- Upper plate of a two-blade folding propeller hub. The blade roots lie between it and the hub below.
- Datum: the rotor's axis.
- Blade pivots: 6 mm shoulder screws, 35 mm to either side. Roots are 28 mm across, with plastic friction washers of 26 mm on them.
- Fixing: four M3 screws on a 25 mm circle, at 45 degrees to the line of the pivots.
- At 4200 rpm each blade pulls outward with 2.2 kN, shared equally by plate and hub.
- The blades swing more than 90 degrees each way, so nothing may stand out beside the roots.
- Rain, spray, 10 to 40 °C.
- 1200 a year; balance matters.

Each pivot puts 1.1 kN into this plate, in its own plane. A flat plate does that best, so it is laser-cut from 6061 sheet, 3.04 mm thick.

The pull bears on the pivot hole with 1100 / (6 x 3.04) = 60 MPa. Beside the hole 22 mm of width remain, which gives about 16 MPa. Both are low for 6061-T6, which matters because every flight loads and unloads the plate.

Each end is rounded to 14 mm about its pivot. That matches the blade root, so the plate backs the whole friction washer and nothing stands out where the blade swings. Straight flanks run from there to a middle 38 mm wide, which leaves metal round the four 3.4 mm screw holes and a 12 mm hole in the centre.

The pivot holes are 6.1 mm, close on the shoulder screws, so both blades sit at the same radius. The outline is symmetrical both ways and needs no balancing of its own.

The part in CadQuery (millimetres):

```python
"""Hub plate."""

import math
import cadquery as cq

CLEAR = {3: 3.4, 4: 4.5, 6: 6.6}  # clearance holes
PIVOT_R = 35
ROOT_D = 28
PIVOT_D = 6
HUB_R = 19
HUB_PLATE_T = 3.04
HUB_SCREW_R = 12.5


def sin(degrees):
    return math.sin(math.radians(degrees))


def cos(degrees):
    return math.cos(math.radians(degrees))


def polar(radius, degrees):
    return radius * cos(degrees), radius * sin(degrees)


HUB_HOLES = [polar(HUB_SCREW_R, a) for a in (45, 135, 225, 315)]
PIVOTS = [(PIVOT_R, 0), (-PIVOT_R, 0)]


def hub_outline():
    slope = math.degrees(math.asin((HUB_R - ROOT_D / 2) / PIVOT_R))
    # ends of the straight flanks, on the hub and on the root arc
    hub_x, hub_y = polar(HUB_R, 90 - slope)
    root_x, root_y = polar(ROOT_D / 2, 90 - slope)
    root_x += PIVOT_R
    tip = PIVOT_R + ROOT_D / 2
    return (
        cq.Workplane("XY")
        .moveTo(hub_x, hub_y)
        .threePointArc((0, HUB_R), (-hub_x, hub_y))
        .lineTo(-root_x, root_y)
        .threePointArc((-tip, 0), (-root_x, -root_y))
        .lineTo(-hub_x, -hub_y)
        .threePointArc((0, -HUB_R), (hub_x, -hub_y))
        .lineTo(root_x, -root_y)
        .threePointArc((tip, 0), (root_x, root_y))
        .close()
    )


result = (
    hub_outline()
    .extrude(HUB_PLATE_T)
    .faces(">Z")
    .workplane(origin=(0, 0, 0))
    .hole(12)
    .pushPoints(HUB_HOLES)
    .hole(CLEAR[3])
    .pushPoints(PIVOTS)
    .hole(PIVOT_D + 0.1)
)
```
